In a water pump with an oil-filled crankcase, a sliding piece must join a swinging connecting rod to a straight-moving plunger rod and take the side force between them. Quantity: 18,000 a year.

Datum: the axis of the joining pin, a hardened roller 12 mm in diameter and 22 mm long.
- Behind: the connecting rod's eye, 18 mm in diameter and 11 mm wide, swings 8.5° each way.
- Ahead: a 16 mm steel plunger rod ends 14 mm from the datum. It has a groove 12 mm in diameter from 19.5 to 23 mm, and a knurl behind the groove. It must neither pull out nor turn.
- Around: a 26 mm H7 bore in aluminium, 47 mm long. An oil seal at its front end comes within 27 mm of the datum.
- Loads: 4.87 kN of push, 0.73 kN sideways, square to the pin.
- Oil must get past to the seal, and the pin must not wander.

Casting the crosshead in zinc directly onto the plunger rod fills the groove and the knurl, so no thread or cross pin is needed. The rod's end pushes on the zinc with 4870 / 201 mm² = 24 MPa.

The skirt is 25.95 mm in diameter and 29 mm long. Side force acts square to the pin, so I can take two flats, about 23 mm apart, off the sides where the pin ends. Oil and air pass there, and the loaded faces stay whole.

A slot 12.3 mm wide at its mouth takes the connecting rod's eye, and its floor clears the eye by 1 mm. The pin bears on the two side walls at about 44 MPa. Its hole is reamed to 11.98 mm for a press fit, and a lug of metal is staked over each end. The neck stops 25 mm from the pin, 2 mm short of the seal at full stroke.

CAD program (OpenSCAD, mm):

```openscad
// Crosshead.

$fn = 96;

EPS = 0.01;
SIDES = [-1, 1];
RUN = 0.05;  // running clearance
SMALL_W = 11;
PIN_L = 22;
PIN_HOLE = 11.98;
STAKE = [3, 1];
GUIDE = 26;
SKIRT = -10;
CROSSHEAD = 19;
NECK_D = 20;
NECK = 25;
POCKET = 10;
CROSSHEAD_AF = 23;  // two flats beyond the pin's ends let oil and air pass to and from the rod seal
STEM = 16;
ANCHOR = 14;
ANCHOR_D = 12;
ANCHOR_GROOVE = [19.5, 23];
STEM_END = 55;

// Revolves [radius, height] points about the Z axis.
module spin(points) {
    rotate_extrude() polygon(points);
}

// The groove holds it in the crosshead; the collar behind the groove is knurled so that it can't turn.
module plunger_rod() {
    r = STEM / 2;
    g = ANCHOR_D / 2;
    spin([
        [0, ANCHOR], [r, ANCHOR], [r, ANCHOR_GROOVE[0]], [g, ANCHOR_GROOVE[0]], [g, ANCHOR_GROOVE[1]],
        [r, ANCHOR_GROOVE[1]], [r, STEM_END - 1], [r - 0.4, STEM_END], [0, STEM_END]
    ]);
}

module pocket_outline(inset = 0) {
    r = GUIDE / 2 - 1.6;
    fillet = 1;
    offset(r = fillet - inset) offset(delta = -fillet)
        intersection() {
            circle(r);
            square([2 * r + 1, SMALL_W + 1.3], center = true);
        }
}

module crosshead_pocket() {
    taper = 1;
    hull() {
        translate([0, 0, SKIRT - EPS])
            linear_extrude(EPS) pocket_outline();
        translate([0, 0, POCKET - EPS])
            linear_extrude(EPS) pocket_outline((POCKET - SKIRT) * tan(taper));
    }
}

module crosshead_flats() {
    bottom = CROSSHEAD_AF / 2 + 0.3;
    top = CROSSHEAD_AF / 2 - 0.2;
    for (m = [0, 1])
        mirror([0, m, 0])
            rotate([90, 0, 90])
                linear_extrude(2 * GUIDE, center = true)
                    polygon([
                        [bottom, SKIRT], [bottom, SKIRT - EPS], [GUIDE, SKIRT - EPS],
                        [GUIDE, CROSSHEAD + EPS], [top, CROSSHEAD + EPS], [top, CROSSHEAD]
                    ]);
}

module crosshead_blank() {
    r = (GUIDE - RUN) / 2;
    difference() {
        spin([
            [0, SKIRT], [r - 0.5, SKIRT], [r, SKIRT + 0.5], [r, CROSSHEAD - 1.5], [r - 0.4, CROSSHEAD],
            [NECK_D / 2 + 0.1, CROSSHEAD], [NECK_D / 2, NECK], [0, NECK]
        ]);
        crosshead_pocket();
        plunger_rod();
        crosshead_flats();
        rotate([90, 0, 0]) cylinder(h = 2 * GUIDE, d = PIN_HOLE, center = true);
    }
}

// A punch drives a lug of the hole's rim over each end of the pin.
module crosshead() {
    width = STAKE[0];
    reach = STAKE[1];
    lug = (CROSSHEAD_AF - PIN_L) / 2 + 0.1;
    punch = 1;
    difference() {
        union() {
            crosshead_blank();
            for (s = SIDES)
                translate([0, s * (PIN_L + lug) / 2, -PIN_HOLE / 2])
                    cube([width, lug, 2 * reach], center = true);
        }
        for (s = SIDES)
            translate([0, s * (CROSSHEAD_AF / 2 - 0.2 + punch / 2), -PIN_HOLE / 2 - reach])
                cube([width, punch, 1.5 * reach], center = true);
    }
}

crosshead();
```
